Design a wheel for a light toy truck; we need 80,000 a year. A child pushes it by hand onto the plain end of a 2 mm steel axle, chamfered 0.3 mm, and it must then stay on and turn with the axle.

- The axle's centre is 18 mm above the table.
- The wheel's outer face is 55 mm from the truck's middle, and the axle's end stops 2 mm short of that face.
- Other pins on the truck reach 37.5 mm from the middle, so stay outside them.

The truck weighs about 1 N. It should look like a real truck tyre, rolls on tables and floors, and gets dropped now and then.

At 80,000 a year with tyre detail, one injection mould pays, and black HDPE survives drops. The wheel is 36 mm across and 12.5 mm wide. It is a 1.8 mm shell, open on the inner side, so it cools evenly and needs no side cores; its walls have 1.5 degrees of draft.

The hub has to do two things. A 2.1 mm bore, 7.5 mm long, keeps the wheel square to the axle. Three crush ribs over its last 4 mm narrow it to 1.9 mm and grip the wire. A full-length press fit would be much harder to push home by hand.

The axle stops on a ledge 2 mm below the outer face. A 1.2 mm hole through the ledge lets the trapped air out. Sixty shallow grooves make the tread, and a raised rim with five sunk panels makes the face.

The model, in build123d:

```python
"""Wheel. A tyre shell, open on its inner side, with a ribbed rim and five sunk panels between its spokes.
The origin lies on the axle's centre line at the inner side, 42.5 mm from the truck's middle, and Z points outwards."""

from math import hypot, radians, tan
from build123d import *

WHEEL_R, WHEEL_WIDE, WHEEL_WALL = 18, 12.5, 1.8
OVER_WHEELS = 110
SHOULDER_OUT, SHOULDER_IN, DRAFT = 3.2, 1.5, 1.5
RIM_R, RIB, RIB_HIGH, RIB_ROOT = 14.2, 1, 0.7, 0.4
SPOKES, PANEL_FROM, PANEL_ROOT, PANEL_MOUTH, PANEL_NOSE, PANEL_SUNK, PIP_R = 5, 3.6, 4, 11, 2, 0.5, 0.9
TREADS, TREAD_DEEP = 60, 0.35
HUB_R, HUB_SET_IN, HUB_ROOT = 2.2, 3, 0.6
WHEEL_BORE, CRUSH_BORE, CRUSH_RIBS, CRUSH_WIDE, CRUSH_LENGTH = 2.1, 1.9, 3, 0.5, 4  # the bore guides the axle, and three ribs grip it; a thumb seats the wheel with about 40 N
HUB_VENT = 1.2  # the axle stops on the ledge round this hole
LEAD_IN = 0.3
AXLE_LENGTH = 106
AXLE_SEAT = WHEEL_WIDE - (OVER_WHEELS - AXLE_LENGTH) / 2

face, lean = WHEEL_WIDE - RIB_HIGH, tan(radians(DRAFT))
under, inner, bore, vent = face - WHEEL_WALL, WHEEL_R - WHEEL_WALL, WHEEL_BORE / 2, HUB_VENT / 2
crown = WHEEL_R - lean * (face - SHOULDER_IN)
with BuildSketch() as frame:
    Polygon((PANEL_FROM, -PANEL_ROOT / 2), (RIM_R, -PANEL_MOUTH / 2), (RIM_R, PANEL_MOUTH / 2), (PANEL_FROM, PANEL_ROOT / 2), align=None)
    fillet(frame.vertices().group_by(Axis.X)[0], PANEL_NOSE)
    Circle(RIM_R - RIB / 2, mode=Mode.INTERSECT)
with BuildSketch() as panel:
    add(frame.sketch)
    offset(amount=-RIB)
    with Locations((RIM_R - 1.5 * RIB, 0)):
        Circle(PIP_R, mode=Mode.SUBTRACT)
    fillet(panel.vertices().sort_by_distance((RIM_R, 0, 0))[:4], 1.5 * RIB_ROOT)
with BuildPart() as groove:
    with Locations(Pos(WHEEL_R + TREAD_DEEP, 0, SHOULDER_IN) * Rot(0, -2 * DRAFT, 0)):
        Cylinder(2 * TREAD_DEEP, face, align=(Align.CENTER, Align.CENTER, Align.MIN))
    fillet(groove.edges().sort_by(Axis.Z)[0], 1.8 * TREAD_DEEP)
with BuildPart() as wheel:
    with BuildSketch(Plane.XZ) as section:
        Polygon((bore, HUB_SET_IN + LEAD_IN), (bore + LEAD_IN, HUB_SET_IN), (HUB_R - lean * under, HUB_SET_IN), (HUB_R, under), (inner - lean * under, under), (inner, 0),
                (WHEEL_R - SHOULDER_IN / 2, 0), (WHEEL_R, SHOULDER_IN), (crown, face), (vent, face), (vent, AXLE_SEAT), (bore, AXLE_SEAT), align=None)
        fillet(section.vertices().group_by(Axis.Y)[-1].sort_by(Axis.X)[-1], SHOULDER_OUT)
        hub_root, tyre_root = section.vertices().filter_by_position(Axis.Y, under - HUB_ROOT, under + HUB_ROOT).sort_by(Axis.X)[-2:]
        fillet(tyre_root, SHOULDER_OUT - WHEEL_WALL)
        fillet(section.vertices().sort_by_distance(hub_root)[0], HUB_ROOT)
    revolve(axis=Axis.Z)
    with BuildSketch(Plane.XY.offset(AXLE_SEAT)):
        with PolarLocations(bore, CRUSH_RIBS):
            Rectangle(CRUSH_WIDE, CRUSH_WIDE)
        Circle(CRUSH_BORE / 2, mode=Mode.SUBTRACT)
    extrude(amount=-CRUSH_LENGTH)
    with BuildSketch(Plane.XY.offset(face)) as ribs:
        Circle(RIM_R)
        Circle(RIM_R - 1.5 * RIB, mode=Mode.SUBTRACT)
        with PolarLocations(0, SPOKES):
            add(frame.sketch)
        fillet([v for v in ribs.vertices() if RIM_R - 2 * RIB < hypot(v.X, v.Y) < RIM_R - RIB], 1.5 * RIB_ROOT)
    extrude(amount=RIB_HIGH)
    with BuildSketch(Plane.XY.offset(WHEEL_WIDE)):
        with PolarLocations(0, SPOKES):
            add(panel.sketch)
    extrude(amount=-RIB_HIGH - PANEL_SUNK, mode=Mode.SUBTRACT)
    panel_floor = face - PANEL_SUNK
    roots = [e for f in wheel.faces().filter_by(Plane.XY) if panel_floor - RIB_ROOT < f.center().Z < face + RIB_ROOT for e in f.edges()]
    fillet([e for e in roots if WHEEL_BORE < hypot((e @ 0.5).X, (e @ 0.5).Y) < RIM_R + RIB_ROOT / 2], RIB_ROOT)
    with PolarLocations(0, TREADS):
        add(groove.part, mode=Mode.SUBTRACT)

result = wheel.part
```
